- Two of these run back from a potato planter's tower, one on each side, to carry the crossbar that holds its soil-covering discs.
- Datum: wheel axle centre, x rearward, z up.
- The tower wall is 2 mm steel and spans x = -45.5 to 78 here. The part lies against its outer face.
- The crossbar is 25 mm square, centred at z = 42.5, with its front face at x = 331.5.
- The wheel bearing's housing tops out at z = 30 and must bear up against this part with 225 N.
- The drive's freewheel starts 32 mm out from the wall.
- Soil forces on a disc bend the part with up to 25 N m where it leaves the wall.
- A small nameplate is held to the outer face of one of the two by a 4.8 mm tapping screw at x = -27, z = 47.5.
- 2,000 a year, outdoors.

A 25 x 25 x 2 square tube in S355 matches the crossbar, so the joint is a plain square butt weld. Centred at z = 42.5, its underside lies at z = 30, right on the bearing housing. It takes 25 of the 32 mm beside the wall.

Strength is ample: 25 N m over a section modulus of about 1,200 mm³ is some 21 MPa.

The tube is sawn to 375.5 mm, from x = -44 to the crossbar's face. That gives about 122 mm of overlap with the wall for welding. There are no mitres or notches.

The only hole is a 3.8 mm pilot for the nameplate screw, drilled through one wall 17 mm from the front end and 5 mm above the centreline. It lies within the welded length, away from the section that bends most. Both sides use the same drilled part, so there is one item to saw and stock. Paint follows welding.

The part in CadQuery (millimetres):

```python
"""Rail, drawn from the centre of its front end: z runs rearward along the tube and x points down.

RAIL_X, BAR_X and TAG_X are measured rearward from the wheel axle.
"""

import cadquery as cq

TUBE, TUBE_WALL, TUBE_R = 25, 2, 3
RAIL_X = -44
BAR_X = 344
TAG_X = -27
TAG_RISE = 5
TAG_PILOT = 3.8


def square_tube(length, size=TUBE, wall=TUBE_WALL, corner=TUBE_R):
    bore = size - 2 * wall
    inner = (
        cq.Workplane("XY")
        .rect(bore, bore)
        .extrude(length)
        .edges("|Z")
        .fillet(corner - wall)
    )
    return (
        cq.Workplane("XY")
        .rect(size, size)
        .extrude(length)
        .edges("|Z")
        .fillet(corner)
        .cut(inner)
    )


tube = square_tube(BAR_X - TUBE / 2 - RAIL_X)
pilot = (
    cq.Workplane("XZ")
    .moveTo(-TAG_RISE, TAG_X - RAIL_X)
    .circle(TAG_PILOT / 2)
    .extrude(TUBE)
)

result = tube.cut(pilot)
```
